The power cable of a servo motor plugs into this insulating body on top of the housing. Datum: on the housing's flat, midway between its four M2 threads, z up, y toward the shaft end; mm.

- Flat: 28.5 wide, from y −11 to 10.2, with blind M2 threads, 2.7 deep, at (±12, ±7.5).
- Opening in it: 13.8 wide, y −5.3 to 2.5, through a wall of earthed metal, 3.2 thick at x 3 and 4.5 at x −6.9. Resin, poured from inside once the body is on, fills what the body leaves open.
- Four 1.1 mm pins in a row on y = 0, 3.1 apart. Three phase pins reach up to z 4.8. The earth pin, at x −4.65, reaches 5.3 and has a 1.9 mm barrel below, down to −3.2, into which the earth lead is crimped.
- Plug: held by two M2 screws at (±12, 0) in 3 × 3 mm metal inserts; it must enter one way only.
- 220 V, 4.5 A, 14.5 A peak.
- IP65 with the plug on; housing at 99 °C.
- 20,000 a year.

The body has to insulate, hold metal firmly and stay flat when hot, so I mould it in flame-retardant, glass-filled PBT round its pins and inserts.

The flange is 28.5 × 20 × 3 mm. An O-ring groove 0.8 mm deep runs underneath, inside all the screws and inserts, so none of them opens a leak. It lies below the shroud's wall, which leaves the 1 mm floor whole.

The shroud rises to 5.5 mm and covers even the earth pin's tip. A key on one inner side stops the plug going in the wrong way round. Between pins there are 2 mm of floor; barriers 0.5 mm high make the surface path 3 mm.

Below, a spigot 13.6 × 4.3 mm runs 3.2 mm down and sheathes the pins through the metal wall. With the floor it grips them over 4.2 mm. At the phase pin on x −1.55 the wall is 3.5 mm thick, so the spigot ends 0.3 mm short and the resin insulates the rest. The spigot also closes round the earth pin's barrel, so the earth lead must be crimped in before moulding. The four screw heads sit on lowered seats at the corners.

CAD program (CadQuery, mm):

```python
"""Power socket. Origin in the middle of the face that lies on the housing's flat."""

import cadquery as cq

MOULD_R = 0.3
GROOVE_W = 1.3
GROOVE_DEPTH = 0.8
M2_HOLE = 2.3
POWER_W = 28.5
POWER_L = 20
POWER_T = 3
POWER_SEAT = 1.9
INSERT_D = 3
POWER_SHROUD, POWER_TOP = (17.5, 14), 5.5
POWER_SCREWS, POWER_PITCH, POWER_PIN_D, POWER_TIP, EARTH_LEAD = (24, 15), 3.1, 1.1, 4.8, 0.5
POWER_FLOOR, BARRIER_H = 1, 0.5  # 3.3 of phase pin for the plug above the barriers, 3.1 of it at full diameter; 3 of creepage over them
POWER_SPIGOT = (13.6, 4.3, 3.2)
BARREL_D, BARREL_BORE, BARREL_L = 1.9, 1.1, 2.6  # crimp barrel of the earth pin
POWER_GASKET = (17.6, 14.2, 3.5)
POWER_HOLES = [(i * POWER_SCREWS[0] / 2, j * POWER_SCREWS[1] / 2) for i in (-1, 1) for j in (-1, 1)]
POWER_INSERTS = [(i * POWER_SCREWS[0] / 2, 0) for i in (-1, 1)]
EARTH_PIN, *PHASE_PINS = [((k - 1.5) * POWER_PITCH, 0) for k in range(4)]


def rounded_prism(width, length, corner, z, height, taper=0):
    """A prism on a rounded rectangle at height z."""
    outline = cq.Sketch().rect(width, length).vertices().fillet(corner)
    return cq.Workplane("XY", origin=(0, 0, z)).placeSketch(outline).extrude(height, taper=taper)


def pin_tip(d, tip):
    return [(d / 2, tip - d / 2), (d / 4, tip), (0, tip)]


BARREL_FOOT = -POWER_SPIGOT[2]
EARTH_CONTACT = [(0, BARREL_FOOT + BARREL_L), (BARREL_BORE / 2, BARREL_FOOT + BARREL_L), (BARREL_BORE / 2, BARREL_FOOT), (BARREL_D / 2, BARREL_FOOT), (BARREL_D / 2, -0.2),
                 (POWER_PIN_D / 2, 0.2), *pin_tip(POWER_PIN_D, POWER_TIP + EARTH_LEAD)]


def gasket_groove(width, length, corner):
    """The O-ring's groove in a socket's underside; the flange seats on the metal all round it."""
    outer = rounded_prism(width + GROOVE_W, length + GROOVE_W, corner + GROOVE_W / 2, 0, GROOVE_DEPTH)
    inner = rounded_prism(width - GROOVE_W, length - GROOVE_W, corner - GROOVE_W / 2, 0, GROOVE_DEPTH)
    return outer.cut(inner)


width, length = POWER_SHROUD
socket = rounded_prism(POWER_W, POWER_L, 2, 0, POWER_T, taper=1)

# seats of the screw heads
seats = (
    cq.Workplane("XY", origin=(0, 0, POWER_SEAT))
    .rarray(POWER_SCREWS[0] + 4, POWER_SCREWS[1] + 4, 2, 2)
    .rect(8.8, 8.8)
    .extrude(POWER_T)
    .edges("|Z")
    .fillet(2.4)
)
shroud = rounded_prism(width, length, 2.4, POWER_T, POWER_TOP - POWER_T, taper=2).faces(">Z").edges().chamfer(0.3)
socket = (
    socket.cut(seats)
    .union(shroud)
    .edges(cq.selectors.BoxSelector(
        (-width / 2 - 0.2, -length / 2 - 0.2, POWER_T - 0.1),
        (width / 2 + 0.2, length / 2 + 0.2, POWER_T + 0.1),
        boundingbox=True,
    ))
    .fillet(MOULD_R)
)

# the plug's room, with a key on one side
key = (
    cq.Workplane("XY", origin=(0, 0, POWER_FLOOR))
    .center(POWER_PITCH, length / 2 - 1.6)
    .rect(1.4, 2)
    .extrude(POWER_TOP, taper=1)
)
room = rounded_prism(width - 3.2, length - 3.2, 1, POWER_FLOOR, POWER_TOP, taper=-1).cut(key)
socket = socket.cut(room)

# barriers between the pins
barriers = (
    cq.Workplane("XY", origin=(0, 0, POWER_FLOOR))
    .rarray(POWER_PITCH, 1, 3, 1)
    .rect(0.8, 6)
    .extrude(BARRIER_H, taper=1)
)
socket = socket.union(barriers).cut(gasket_groove(*POWER_GASKET))

# a spigot that sheathes the pins through the housing's wall
spigot = cq.Workplane("XY").slot2D(*POWER_SPIGOT[:2]).extrude(-POWER_SPIGOT[2], taper=1)
socket = socket.union(spigot)

for places, d in ((POWER_HOLES, M2_HOLE), (POWER_INSERTS, INSERT_D), (PHASE_PINS, POWER_PIN_D)):
    socket = socket.cut(cq.Workplane("XY").pushPoints(places).circle(d / 2).extrude(POWER_TOP, both=True))

earth_hole = (
    cq.Workplane("XZ", origin=(*EARTH_PIN, 0))
    .polyline([(0, BARREL_FOOT), *EARTH_CONTACT[3:]])
    .close()
    .revolve(360, (0, 0), (0, 1))
)
result = socket.cut(earth_hole)
```
